- Carries every piece of a 2U server bezel; passes cooling air (half open or more), stops 70 mm drives. 100,000 a year, indoors.
- Datum: centre; x along, y up, z back; chassis at z 20. Room 445 × 88.
- Caps fill the last 25 mm, seating at z 18. Screws (x from end, y): latch end, −x: (4.8, ±33.5), (20, ±30.5); peg end: (4.8, 31), (4.8, 13), (4.8, −29), (11.5, 31), (11.5, −29).
- Cap pins: latch end 2 mm at (4, ±26.5); peg end 2.9 mm at (11.5, 13), (15.5, −20).
- A latch slider bears on the z 18 face. Button pins, 2 mm, travel x 15.5–20 at y ±24.5.
- Beside the end plates, back to about z 20 (x from end): the caps' 1.5 mm rims, across the peg end and along both sides to x 16.7 (past that they end at z 12.2, in front of the rails); the peg cap's tongue, x 0–10, y −14 to 6; the slider's two catches, which travel to x 7.1 at y ±38.3 to ±39.5.
- Lock: M12, 10 across flats, at (−174.5, −23.25), head seat z 4, nut seat z 11.5. Its bolt runs from the latch end along y −38 to −26.
- Badge mounts, 2 mm thick, M2 heads 1.6 high: (±26.8, 0), (94, 23.25), (147.7, 23.25).
- Load: 100 N forward at mid-height.

One piece has to be grille, beam and mounting plate, so it is a pressure die casting in aluminium A380, powder coated. Only the four M2 holes are drilled and tapped.

- Hexagonal cells at a 46.5 mm pitch are 47 mm across corners, well under the 70 mm drive. Full cells are 74% open.
- Webs are 5.8 mm wide at the rear and 12 mm deep. With 2 degrees of draft they reach 6.6 mm at the front, so the cells draw to the rear.
- The webs' rear faces lie at z 16. A 2 mm mount and a 1.6 mm screw head then end at z 19.6, clear of the chassis.
- The end plates are 2 mm thick, from z 18 to 20, and back both caps and the slider.
- The lock sits at a web junction, where three webs meet its boss. Its hole has flats, so the body cannot turn.
- A bed and a shelf along the lower rail give the bolt its path and, while it is locked, hide its arm from the front.

CAD program (CadQuery, mm):

```python
"""Frame."""

import cadquery as cq
from math import cos, dist, radians, sin, tan

CAST_DRAFT = 2
GAP = 0.2
ROOM = 0.3
PIN_PLAY = 0.5
LENGTH, HEIGHT, REAR = 444, 83, 20
CELL, WEB, CELL_R = 46.5, 5.8, 1.5  # pitch across flats, web at its rear face, corner radius
WEB_FRONT, WEB_REAR, RAMP_Y, STUB_RAMP = 4, 16, 27.5, 6.5  # the webs slope back to the rails and end plates
RAIL_IN, RAIL_FRONT, RAIL_LEAN, RAIL_EDGE = 37, 12.5, 2, 0.8
CORE_Y = 34.5  # within this the cells draw to the rear, where the ejectors are; beyond it the rails draw to the front
BLOCK, PLATE = 25.5, 2  # length of an end block, thickness of its plate
MARK_D, RAIL_MARK_D, RAIL_MARK_Y, MARK_DEPTH = 4, 2.4, 38.6, 0.2  # ejector marks
CORED = 2.5  # the small holes have the size of the thinnest core pin
TAP_D = 2
TAP_DRILL = 1.6
TAP_DEPTH = 5
DRILL_DEPTH = 6.5
SIDE, FIELD, SEAT = CELL / 2 / cos(radians(30)), LENGTH / 2 - BLOCK, REAR - PLATE
WALL = 1.5
RAIL_END = 17
CAP_THICK_END = 6
RIM_IN = HEIGHT / 2 - WALL
SINK_D = 3.8
LEAD = 0.6
LATCH_SCREWS = [(x, s * y) for x, y in ((4.8, 33.5), (20, 30.5)) for s in (1, -1)]
LATCH_PINS, LATCH_HOLES = ([(x, y), (x, -y)] for x, y in ((4, 26.5), (11.5, 24.5)))
EAR_Y, CORNER_NOTCH = 23.5, 7.5
PEG_SCREWS = [(4.8, -31), (4.8, -13), (4.8, 29), (11.5, -31), (11.5, 29)]
PEG_PINS, PEG_PIN_D, PEG_HOLE = [(11.5, -13), (15.5, 20)], 2.9, (11.5, 24)
LATCH_MARK, PEG_MARK = (9, -5.5), (15.5, 4)
TONGUE_Y, TONGUE_W, TONGUE_L = 4, 20, 10
STEEL = 1.2
FLANGE_Y = RIM_IN - 0.5
PIN_Y = 24.5
PIN_D = 2
PIN_SLOT = (14, 22.5)
LOCK_X, LOCK_Y = LENGTH / 2 - 6.5 * SIDE, -CELL / 2
LOCK_AT = (LOCK_X - LENGTH / 2, LOCK_Y)
LOCK_D = 12
LOCK_FLATS = 10
LOCK_LENGTH = 10.5
LOCK_TURN = 90
LOCK_BOSS_D = 17.5
LOCK_BOSS_Z = 11.5
SOCKET_D = 22
CRANK_R = 6
BODY_END = WEB_FRONT + LOCK_LENGTH
FORK_Z = BODY_END + GAP
THROW = 2 * CRANK_R * sin(radians(LOCK_TURN / 2))
BED_Y = -38.4
ELBOW_X = (37.3, 40.5)
FORK_Y = LOCK_Y - THROW / 2
STRIP_SCREWS = [(-SIDE, 0), (SIDE, 0)]
HEX_AT = (4.5 * SIDE, CELL / 2)
TAPPED = [(at[0] + x, at[1] + y) for at in ((0, 0), HEX_AT) for x, y in STRIP_SCREWS]


def latch_end(points):
    """Points given from the latch end, in the frame's coordinates."""
    return [(x - LENGTH / 2, y) for x, y in points]


def peg_end(points):
    """Points given from the peg end, which is turned half round."""
    return [(LENGTH / 2 - x, -y) for x, y in points]


def drafted(sketch, z0, z1, draft=CAST_DRAFT):
    """The sketch at z0, drawn to z1 and narrowing on the way."""
    solid = sketch.extrude(abs(z1 - z0), taper=draft)
    return (solid if z1 > z0 else solid.mirror("XY")).translate((0, 0, z0))


def block(x0, x1, y, width, z0, z1, draft=CAST_DRAFT):
    """A drafted rib, pad or pocket from x0 to x1, centred on y."""
    return drafted(cq.Workplane().center((x0 + x1) / 2, y).rect(x1 - x0, width), z0, z1, draft)


def posts(points, d, z0, z1, draft=CAST_DRAFT):
    """Round bosses, pins or cored holes, d across at z1 and wider at z0."""
    h = abs(z1 - z0)
    post = cq.Solid.makeCone(d / 2 + h * tan(radians(draft)), d / 2, h, cq.Vector(0, 0, z0), cq.Vector(0, 0, z1 - z0))
    return cq.Workplane().pushPoints(points).eachpoint(lambda loc: post.moved(loc))


def prism(plane, points, reach):
    """The profile, drawn as far as reach on both sides of the plane."""
    return cq.Workplane(plane).workplane(offset=-reach).polyline(points).close().extrude(2 * reach)


def about_x(half):
    return half + [(x, -y, *r) for x, y, *r in reversed(half)]


def about_y(half):
    return half + [(-x, y) for x, y in reversed(half)]


def rounded(corners):
    """A sketch from clockwise corners (x, y) or (x, y, radius)."""
    outline = cq.Face.makeFromWires(cq.Wire.makePolygon([cq.Vector(*c[:2]) for c in reversed(corners)], close=True))
    for x, y, r in (c for c in corners if len(c) == 3):
        corner = min(outline.Vertices(), key=lambda v: dist((x, y), v.toTuple()[:2]))
        outline = outline.fillet2D(r, [corner])
    return cq.Workplane(obj=outline)


def double_d(d, flats):
    r, y = d / 2, flats / 2
    x = (r**2 - y**2) ** 0.5
    return (
        cq.Workplane()
        .moveTo(x, -y)
        .threePointArc((r, 0), (x, y))
        .lineTo(-x, y)
        .threePointArc((-r, 0), (-x, -y))
        .close()
    )


def frame_basin():
    """The room behind the honeycomb, which stands forward of the rails and end plates."""
    basin = prism("YZ", about_y([(RAMP_Y, WEB_REAR), (RAIL_IN, REAR)]), FIELD)
    basin = basin.intersect(prism("XZ", about_y([(FIELD - STUB_RAMP, WEB_REAR), (FIELD, REAR)]), RAIL_IN))
    # the webs dip for the nut's socket
    basin = basin.union(posts([LOCK_AT], SOCKET_D, REAR, LOCK_BOSS_Z, 17).edges("<Z").fillet(0.6))
    # a bed for the lock bolt's arm
    bed = block(BLOCK, LOCK_X, FORK_Y, 2 * (FORK_Y - BED_Y), REAR, FORK_Z - ROOM)
    return basin.union(bed.translate((-LENGTH / 2, 0, 0)))


def lock_hole():
    return drafted(double_d(LOCK_D + 4 * GAP, LOCK_FLATS + 4 * GAP), LOCK_BOSS_Z, WEB_FRONT).translate((*LOCK_AT, 0))


def end_plates():
    edge, side, corner = WALL + ROOM, RIM_IN - ROOM, FLANGE_Y - STEEL - 4 * GAP
    inner = [(BLOCK + 2, side), (BLOCK + 2, RAIL_IN), (BLOCK, RAIL_IN, CELL_R)]
    latch = about_x([(edge, EAR_Y, 0.5), (0, EAR_Y, 0.5), (0, corner, 0.5), (CORNER_NOTCH, corner, 0.5), (CORNER_NOTCH, side, 0.5), *inner])
    y0, y1, deep = TONGUE_Y - TONGUE_W / 2 - ROOM, TONGUE_Y + TONGUE_W / 2 + ROOM, TONGUE_L + ROOM
    peg = about_x([(edge, side, 1), *inner]) + [(edge, y0, 1), (deep, y0, 1.2), (deep, y1, 1.2), (edge, y1, 1)]
    latch_plate = drafted(rounded(latch), REAR, SEAT).translate((-LENGTH / 2, 0, 0))
    peg_plate = drafted(rounded(peg), REAR, SEAT).rotate((0, 0, 0), (0, 0, 1), 180).translate((LENGTH / 2, 0, 0))
    return latch_plate, peg_plate


def ejector_marks():
    """One at each free junction of the webs but for six on the centre line, where each web meets a rail, and on each end plate."""
    corners = [(3 * SIDE * i, s, t) for i in range(-2, 3) for s in (1, -1) for t in (1, -1)]
    run = SIDE / 2 + (RAIL_MARK_Y - CELL / 2) * tan(radians(30))
    webs = [(x + s * SIDE / 2, t * CELL / 2) for x, s, t in corners] + [(s * 4 * SIDE, 0) for s in (1, -1)]
    free = [at for at in webs if all(dist(at, used) > CELL / 2 for used in [LOCK_AT, *TAPPED])]
    rails = [(x + s * run, t * RAIL_MARK_Y) for x, s, t in corners[:3] + corners[4:]]  # but for the one in the lock bolt's bed
    plates = latch_end([LATCH_MARK]) + peg_end([PEG_MARK])
    return (
        posts(free, MARK_D, WEB_REAR, WEB_REAR - MARK_DEPTH, 25)
        .add(posts(plates, MARK_D, REAR, REAR - MARK_DEPTH, 25))
        .add(posts(rails, RAIL_MARK_D, REAR, REAR - MARK_DEPTH, 25))
    )


def cells(z0, z1):
    """The openings of the honeycomb, narrowing from z0 to z1; the rails cut off the outer rows."""
    between_rails = prism("YZ", about_y([(RAIL_IN + RAIL_LEAN * REAR / (REAR - RAIL_FRONT), 0), (RAIL_IN, REAR)]), CELL)
    radius = ((CELL - WEB) / 2 + abs(WEB_REAR - z0) * tan(radians(CAST_DRAFT))) / cos(radians(30))
    corners = [(radius * cos(radians(a)), radius * sin(radians(a))) for a in range(0, 360, 60)]
    hexagon = drafted(cq.Workplane().polyline(corners).close(), z0, z1)
    openings = []
    for row in range(-2, 3):
        cell = hexagon.translate((0, row * CELL / 2, 0)).intersect(between_rails)
        cell = cell.edges().filter(lambda e: e.BoundingBox().zlen > 1).fillet(CELL_R)
        for column in range(-5, 6):
            if (column + row) % 2 == 0:
                openings += cell.translate((1.5 * SIDE * column, 0, 0)).solids().vals()
    return cq.Workplane(obj=cq.Compound.makeCompound(openings))


def core_room(reach=FIELD):
    """Where the cells draw to the rear."""
    return block(-reach, reach, 0, 2 * CORE_Y, REAR, 0)


def rail_section():
    out = HEIGHT / 2
    return [(RAIL_IN, REAR), (RAIL_IN + RAIL_LEAN, RAIL_FRONT), (out - (REAR - RAIL_FRONT) * tan(radians(CAST_DRAFT)), RAIL_FRONT), (out, REAR - RAIL_EDGE), (out - RAIL_EDGE, REAR)]


def honeycomb_form():
    """The slab that the cells are cut from. Its middle webs run on into the end plates."""
    end = [(FIELD - (REAR - z) * tan(radians(CAST_DRAFT)), z) for z in (CAP_THICK_END, SEAT)]
    slab = prism("YZ", about_y([(RAMP_Y, WEB_FRONT), *rail_section()[1:]]), LENGTH / 2)
    ends = about_y([(FIELD - STUB_RAMP, WEB_FRONT), *end, (FIELD + PLATE, SEAT), (FIELD + PLATE, REAR)])
    return slab.intersect(prism("XZ", ends, HEIGHT))


def frame_casting():
    frame = honeycomb_form().cut(cells(0, REAR).cut(core_room(LENGTH)))
    rail = prism("YZ", rail_section(), LENGTH / 2)
    frame = frame.union(rail).union(rail.mirror("XZ"))
    frame = frame.intersect(block(RAIL_END - LENGTH / 2, LENGTH / 2 - RAIL_END, 0, LENGTH, REAR, 0))

    # a shelf hides the lock bolt's arm from the front, and the rail is relieved for its neck
    shelf = block(BLOCK + LEAD, ELBOW_X[1], -RAIL_IN, 2 * (RAIL_IN - CORE_Y + 1), SEAT, RAIL_FRONT)
    relief = block(0, BLOCK + LEAD, -RAIL_IN, -2 * (BED_Y + RAIL_IN), SEAT, 0, -CAST_DRAFT)
    frame = frame.union(shelf.translate((-LENGTH / 2, 0, 0))).cut(relief.translate((-LENGTH / 2, 0, 0)))

    frame = frame.cut(cells(REAR, 0).intersect(core_room()))
    for plate in end_plates():
        frame = frame.union(plate)
    frame = frame.cut(frame_basin()).cut(ejector_marks())

    frame = frame.union(posts([LOCK_AT], LOCK_BOSS_D, WEB_FRONT, LOCK_BOSS_Z).intersect(honeycomb_form()))
    frame = frame.union(posts([LOCK_AT], LOCK_BOSS_D - 1, LOCK_BOSS_Z, WEB_FRONT))  # the seat of the lock's head
    frame = frame.cut(lock_hole())

    frame = (
        frame.copyWorkplane(cq.Workplane(origin=(0, 0, REAR)))
        .pushPoints(latch_end(LATCH_SCREWS) + peg_end(PEG_SCREWS))
        .cskHole(CORED, SINK_D, 90, depth=PLATE)
    )
    frame = frame.cut(posts(latch_end(LATCH_PINS + LATCH_HOLES) + peg_end([PEG_HOLE]), CORED, REAR, SEAT))
    frame = frame.cut(posts(peg_end(PEG_PINS), PEG_PIN_D + PIN_PLAY, REAR, SEAT, 10))
    pin_slots = (
        cq.Workplane()
        .pushPoints(latch_end([(sum(PIN_SLOT) / 2, y) for y in (PIN_Y, -PIN_Y)]))
        .slot2D(PIN_SLOT[1] - PIN_SLOT[0], PIN_D + 2 * PIN_PLAY)
    )
    return frame.cut(drafted(pin_slots, REAR, SEAT))


result = (
    frame_casting()
    .copyWorkplane(cq.Workplane(origin=(0, 0, WEB_REAR)))
    .pushPoints(TAPPED)
    .hole(TAP_D, TAP_DEPTH)
    .pushPoints(TAPPED)
    .hole(TAP_DRILL, DRILL_DEPTH)
)
```
